Two coils share each slot of our stator, often from different phases of a 36 V supply, with only enamel on the wire. Please design the insulation that goes between them.

Sizes are from the motor's axis. The facing flanks of the two coils lie 4.98 from the centre lines of their teeth, and the teeth stand 30° apart, so the gap is a wedge that opens outward: about 1.2 wide at radius 21.5. The slot's lined floor is at radius 25.1. The iron is 20 long; the coils go on 3.5 beyond it at each end, and a board lies 3.6 beyond the rear end. The piece goes in from the rear after winding and must stay put until the stator is varnished. The winding may reach 155 °C. Each motor has twelve slots, which makes 240,000 pieces a year.

A wedge-shaped gap wants a piece that fits itself. I fold a strip of 0.125 mm polyester laminate (DMD), in a 155 °C grade, to a V whose legs stand 50° apart when free, and the program draws it so. The two coil flanks are only 30° apart. A piece made to that angle would fill the gap without pressing on the coils, and could slip out before varnishing. At 50° the slot closes each leg by 10°, or 0.8 mm at its end. The legs spring against both coils, so the piece holds by itself until varnish bonds it, and there are two layers of film between the phases.

The fold points to the bore, where the gap is narrow. Its inside radius is 0.25 mm, and it is made hot over a form so that the film keeps its 50° when free. Each leg has 4.6 mm of flat and reaches almost to the slot's lined floor.

It is 25 mm long, 2.5 mm more than the iron at each end, which covers most of the coils' overhang and stays 1.1 mm below the board. A steel-rule die cuts the plain rectangle cheaply.

The part in CadQuery (millimetres):

```python
"""Phase separator. Film folded to a V, drawn free as it is made; a slot closes it, so that it springs against both coils. It runs along x; one leg lies on z = 0 and ends at y = 0."""

import math
import cadquery as cq

TEETH = 12
HALF_PITCH = 180 / TEETH
LINER_T = 0.15
WIRE_PITCH = 0.86
COIL_ROWS, COIL_TOP_ROWS = 7, 5  # 17 turns in three layers; finished coils stay 1.2 apart
TOOTH_W = 4.5
TIP_BACK = 18.6
COIL_FOOT = TIP_BACK + LINER_T + WIRE_PITCH / 2
COIL_SIDE = TOOTH_W / 2 + LINER_T + WIRE_PITCH / 2
COIL_FINISH = (COIL_FOOT + (COIL_ROWS - COIL_TOP_ROWS) * WIRE_PITCH, COIL_SIDE + 2 * WIRE_PITCH)
FILM_T, FILM_R, FILM_TO, FILM_L = 0.125, 0.25, 24.6, 25
FILM_ANGLE = 50  # between the free legs; the coils' flanks are 2 * HALF_PITCH apart


def slope(length, angle):
    return length * math.tan(math.radians(angle))


FILM_SIDE = COIL_FINISH[1] + WIRE_PITCH / 2
FILM_FROM = (FILM_SIDE + FILM_T + FILM_R) / slope(1, HALF_PITCH)
FILM_LEG = FILM_TO - FILM_FROM

outside = FILM_R + FILM_T
turn = 180 - FILM_ANGLE


def on_fold(radius, angle):
    a = math.radians(angle)
    return (FILM_LEG + radius * math.sin(a), outside - radius * math.cos(a))


film = (
    cq.Workplane("YZ")
    .moveTo(0, 0)
    .lineTo(FILM_LEG, 0)
    .threePointArc(on_fold(outside, turn / 2), on_fold(outside, turn))
    .polarLine(FILM_LEG, turn)
    .polarLine(FILM_T, turn + 90)
    .lineTo(*on_fold(FILM_R, turn))
    .threePointArc(on_fold(FILM_R, turn / 2), on_fold(FILM_R, 0))
    .lineTo(0, FILM_T)
    .close()
    .extrude(FILM_L / 2, both=True)
)

result = film
```
